Each wheel of our tank-painting crawler turns on two angular contact bearings, 25 × 52 × 15 mm, mounted back to back in a 52 mm bore. I need the ring that keeps their outer rings 5 mm apart. A second ring, 31 mm outside, does the same for the inner rings and turns with the axle inside yours.

The bearings' preload depends on both rings having the same length. Scrubbing tyres can put 3 kN through yours along the axis. The space is greased and sealed, but the crawler lives outdoors. Four per crawler, 48 a year.

Length is the only size that matters here, so the process is chosen for it: turned from stainless steel 303 tube, parted off, then ground parallel. Grinding it together with the inner ring gives both the same 5 mm.

The outside is 51.8 mm. That leaves 0.1 mm all round in the 52 mm bore, so the ring slides in and cannot hold the bearings off their seats.

The bore is 46 mm, which leaves 7.5 mm to the turning inner ring. The wall is then 2.9 mm and the face 445 mm², so 3 kN presses it with only 7 MPa.

There are no grooves or chamfers; the two flat faces do all the work. Stainless keeps them from rusting if moisture gets past the seal.

CAD program (FreeCAD, mm):

```python
"""Outer spacer."""

import FreeCAD as App
import Part
from FreeCAD import Vector

SPACER_W = 5
OUTER_SPACER = (23, 25.9)


def spacer(inner, outer):
    ring = Part.makeCylinder(outer, SPACER_W)
    return ring.cut(Part.makeCylinder(inner, SPACER_W))


def make_outer_spacer():
    return spacer(*OUTER_SPACER)


result = make_outer_spacer()
Part.show(result)
```
